When a gas line is unscrewed, this moving valve member closes the port of a helium vessel. All distances run inward from the tip of the port's spout; the member's front is flush with it when shut.

- Port: throat 11.5 mm across and 1.2 mm long, then a seat with a 30° half angle, opening to a 15.5 mm chamber.
- A rubber ring, 13 mm across and 2 mm wide, will be moulded onto the member and seal on the same seat. Metal must set the stop.
- Guide: fixed hub 5.8 mm across, its end at 24 mm, with a 3.5 H8 bore at least 20 mm deep.
- Closing spring: 8.6 mm outside, 6.4 mm inside, its end at 5 mm; 23 N when shut.
- The line's stem pushes the front in by 5 mm; the stop is to come at 7 mm.
- Gas behind it: up to 27.5 bar gauge.
- Yearly quantity: 6,000.

Sealing depends on cone and stem sharing one axis, so both are turned in one chucking, in brass C360, which cuts cleanly and slides well enough in the guide for its few strokes.

The 11.2 mm plug enters the throat with 0.15 mm all round. Behind it a 30° cone grows to 12 mm and lands on the seat. At 27.5 bar gas and spring press with about 390 N on 9.2 mm² of projected contact, or 42 MPa, which brass bears.

Directly behind the cone is the rubber's groove, 2 mm wide with a 9.5 mm bottom. Its flanks hold the ring on both sides.

The head ends at 5 mm, where the spring pushes. A 5.8 mm shank centres the spring and ends at 17 mm, 7 mm short of the guide's hub, so it forms the stop. The 3.42 mm stem runs on for 15 mm. It is 8 mm deep in the guide when shut and deeper when open.

The model, in build123d:

```python
"""Poppet. Origin on the face that the mating half's stem pushes. The cone is the metal stop ahead of the seal."""

from math import radians, tan
from build123d import *

EDGE = 0.3
THROAT_D = 11.5
THROAT_L = 1.2
SEAT_ANGLE = 30
HUB_D = 5.8
GUIDE_BORE = 3.5
PLUG_D, HEAD_D, HEAD_L = THROAT_D - 0.3, 12, 5
SHANK_L, STEM_D, STEM_L = 12, GUIDE_BORE - 0.08, 15
SEAL_BORE = 9.5
SEAL_W = 2
SEAL_Z = -THROAT_L - (HEAD_D - THROAT_D) / 2 / tan(radians(SEAT_ANGLE)) - SEAL_W


def seat_run(d):
    """Length of the valve's cone from the throat out to diameter d."""
    return (d - THROAT_D) / 2 / tan(radians(SEAT_ANGLE))


def half_section(*corners):
    """Face to revolve about z, from corners given as (diameter, z)."""
    with BuildSketch(Plane.XZ) as section:
        Polygon(*[(d / 2, z) for d, z in corners], align=None)
    return section.sketch


shoulder = -HEAD_L - SHANK_L
end = shoulder - STEM_L
with BuildPart() as poppet:
    revolve(half_section((0, 0), (PLUG_D - 2 * EDGE, 0), (PLUG_D, -EDGE), (PLUG_D, -THROAT_L - seat_run(PLUG_D)),
                         (HEAD_D, SEAL_Z + SEAL_W), (SEAL_BORE, SEAL_Z + SEAL_W), (SEAL_BORE, SEAL_Z), (HEAD_D, SEAL_Z),
                         (HEAD_D, -HEAD_L), (HUB_D, -HEAD_L), (HUB_D, shoulder), (STEM_D, shoulder),
                         (STEM_D, end + EDGE), (STEM_D - 2 * EDGE, end), (0, end)), Axis.Z)

result = poppet.part
```
